Holds the rewind spring of a chainsaw starter, so that the spring is wound at the bench and fitted as a unit.

Datum: rotor axis and the cover's flat ceiling; depths run toward the rotor, mm.
- Spring: 6 mm wide strip, coils out to radius 33.9. Its outer hook, 4.1 inside, centres on (37.9, 6.8) and pulls with about 10 N. The strip needs 6.3 of depth, ceiling included.
- Cover's pocket: radius 37.2, with a lobe of radius 5.6 round the hook's centre, 3.6 deep, narrowing by 0.2 toward the ceiling.
- Screw bosses at (0, ±40.5), faces at depth 3.6, for M3 × 6 screws with heads 5.6 across and 2.4 high.
- Rotor: its flat face turns at depth 8.25, or 7.9 when its end play is taken up, out to radius 45. Its arbor, radius 13.4, enters the spring.
- Oil inside, dust outside, -30 to 70 °C.
- 50,000 a year.

With as little as 7.9 mm between ceiling and rotor, and 6.3 of it taken by the spring, the floor must be thin. A moulded PA6-GF30 cup gives a stiff 1.2 mm floor and 1.5 mm walls. The cover's ceiling serves as the lid.

The cup's outline follows the coils at an inside radius of 35.2 mm, with a lobe for the outer hook. The lobe also keys the case in the cover's pocket, so that it goes in only one way round. It doesn't share the spring's torque: it has about 0.4 mm of play in the pocket, and the ears' holes only 0.3 mm round the screws. The two screws take the torque alone, at under 10 N each, which is little for an M3. The hook hangs on a 3.6 mm peg moulded in the lobe.

Two ears, 1.5 mm thick, lie on the cover's bosses. They are set 2.4 mm back from the cup's floor, which is the height of a screw head. The heads end level with the floor and clear the turning rotor by 0.4 mm when its end play is taken up, less about 0.2 mm if it also tilts in its bearing play. A hole of 15.5 mm radius lets the arbor in.

The model, in CadQuery:

```python
"""Spring case. A cassette: the spring's outer hook hangs on its peg, and two ears take the screws.

The origin is on the rotor axis, at the outside of the cup's floor, and z runs toward the cover's ceiling:
a height z here is the brief's depth 7.5 - z.
"""

from math import acos, cos, degrees, radians, sin, tan
import cadquery as cq

mould_draft = 0.6
coil_inner_r = 14.1
coil_step = 0.63
coil_half_turns = 32
hook_r = 2.3
tail_l = 22
case_r = 35.2
case_wall = 1.5
case_floor = 1.2
case_h = 7.3
case_hole_r = 15.5
anchor_d = 3.6
hook_angle = 45
ear_y, ear_w, ear_t, ear_hole = 40.5, 7.5, 1.5, 3.6  # two ears, screwed to the cover
screw_head_h = 2.4
ears = [(0, ear_y), (0, -ear_y)]


def turned(v, angle):
    """The vector, turned about Z."""
    c, s = cos(radians(angle)), sin(radians(angle))
    return cq.Vector(v.x * c - v.y * s, v.x * s + v.y * c, 0)


coil_outer_r = coil_inner_r + (coil_half_turns - 1) * coil_step
outer_hook = cq.Vector(coil_outer_r + coil_step / 2 - hook_r, -tail_l, 0)
anchor = turned(outer_hook, hook_angle)


def drafted(grow, z0, z1, angle):
    """A prism that has the case outline at z0 and narrows by the angle toward z1."""
    inset = abs(z1 - z0) * tan(radians(angle))
    wires = [case_outline(grow, z0).val(), case_outline(grow - inset, z1).val()]
    return cq.Workplane(obj=cq.Solid.makeLoft(wires, True))


def case_outline(grow, z):
    """Round the spring's coils, with a lobe for its outer hook."""
    way, coil_r, lobe_r = anchor.normalized(), case_r + grow, case_r - outer_hook.x + grow
    spread = degrees(acos((coil_r - lobe_r) / anchor.Length))
    left, right = turned(way, spread), turned(way, -spread)
    start, lobe_start = left * coil_r, anchor + right * lobe_r
    return (
        cq.Workplane("XY", origin=(0, 0, z))
        .moveTo(start.x, start.y)
        .threePointArc(way * -coil_r, right * coil_r)
        .lineTo(lobe_start.x, lobe_start.y)
        .threePointArc(anchor + way * lobe_r, anchor + left * lobe_r)
        .close()
    )


def case_hollow():
    """The room for the spring."""
    return drafted(0, case_floor, case_h, -mould_draft).faces("<Z").edges().fillet(0.4)


ear = (
    cq.Workplane("XY", origin=(0, 0, screw_head_h))
    .slot2D(2 * ear_y + ear_w, ear_w, 90)
    .extrude(ear_t)
)
peg = cq.Workplane(
    obj=cq.Solid.makeCone(
        anchor_d / 2,
        anchor_d / 2 - 0.1,
        case_h - case_floor,
        pnt=cq.Vector(anchor.x, anchor.y, case_floor),
    )
)
case = (
    drafted(case_wall, screw_head_h, 0, mould_draft)
    .union(drafted(case_wall, screw_head_h, case_h, mould_draft))
    .union(ear)
    .cut(case_hollow())
    .union(peg)
    .cut(cq.Workplane("XY").circle(case_hole_r).extrude(case_h))
    .cut(cq.Workplane("XY").pushPoints(ears).circle(ear_hole / 2).extrude(case_h))
)

result = case
```
